The rotor core of a six-pole DC motor is a 95 mm stack of identical sheets. Design the sheet.

- The core turns inside magnets with a 108.5 mm bore; the field in the gap is about 0.70 T.
- It presses onto a knurled shaft seat of 32.08 mm.
- The commutator has 74 bars and the winding 37 bundles, so there are 37 slots. Each holds 12 enamelled copper wires of 1.6 mm, laid in from outside one by one, with 0.2 mm insulating paper and a 0.8 mm wedge to close it.
- The stack is twisted by one slot pitch from end to end.
- Top speed is 2,500 rpm, so the iron sees 125 Hz. The winding may reach 150 °C.
- Enough sheets for 600 motors a year.

At 125 Hz solid iron would overheat, so I take 0.5 mm electrical steel, M400-50A. That makes 190 sheets a motor and 114,000 a year, which pays for a progressive die.

The outside is 107 mm, leaving a 0.75 mm gap to the magnets. The teeth have parallel flanks 3.9 mm apart, so the flux density stays even along them: 0.70 x 9.1 mm of pitch / 3.9 = 1.6 T. The slots therefore widen outward, from 2.0 mm at radius 35 to 4.9 mm at 51.7. That gives about 58 mm², of which twelve wires fill 42 %.

The mouth is 2.2 mm, wide enough for one 1.6 mm wire and narrow enough to hold the wedge. Under the slots 19 mm of iron is left, ample for the flux.

The bore is a plain 32 mm circle. A keyway would line the sheets up straight; without one, a bar through a slot can set the twist while they are stacked.

The part in build123d (millimetres):

```python
"""Armature lamination."""

import math
from build123d import *

ARMATURE_D = 107
SLOTS = 37
SHEET_T = 0.5
SLOT_PITCH = 360 / SLOTS
CORE_D, TOOTH_W = 32, 3.9
SLOT_FLOOR_R, SLOT_TOP_R, SLOT_NECK_R, SLOT_MOUTH = 35, 51.7, 52.6, 2.2


def slope(angle):
    return math.tan(math.radians(angle))


def slot_half_width(r):
    """The teeth have parallel flanks, so the slot widens outward."""
    return r * slope(SLOT_PITCH / 2) - TOOTH_W / 2 / math.cos(math.radians(SLOT_PITCH / 2))


def both_sides(corners):
    return [(r, -w) for r, w in corners] + corners[::-1]


SLOT = both_sides([(SLOT_FLOOR_R, slot_half_width(SLOT_FLOOR_R)), (SLOT_TOP_R, slot_half_width(SLOT_TOP_R)), (SLOT_NECK_R, SLOT_MOUTH / 2), (ARMATURE_D / 2 + 1, SLOT_MOUTH / 2)])

with BuildPart() as sheet:
    with BuildSketch():
        Circle(ARMATURE_D / 2)
        Circle(CORE_D / 2, mode=Mode.SUBTRACT)
        with PolarLocations(0, SLOTS):
            Polygon(*SLOT, align=None, mode=Mode.SUBTRACT)
    extrude(amount=SHEET_T)

result = sheet.part
```
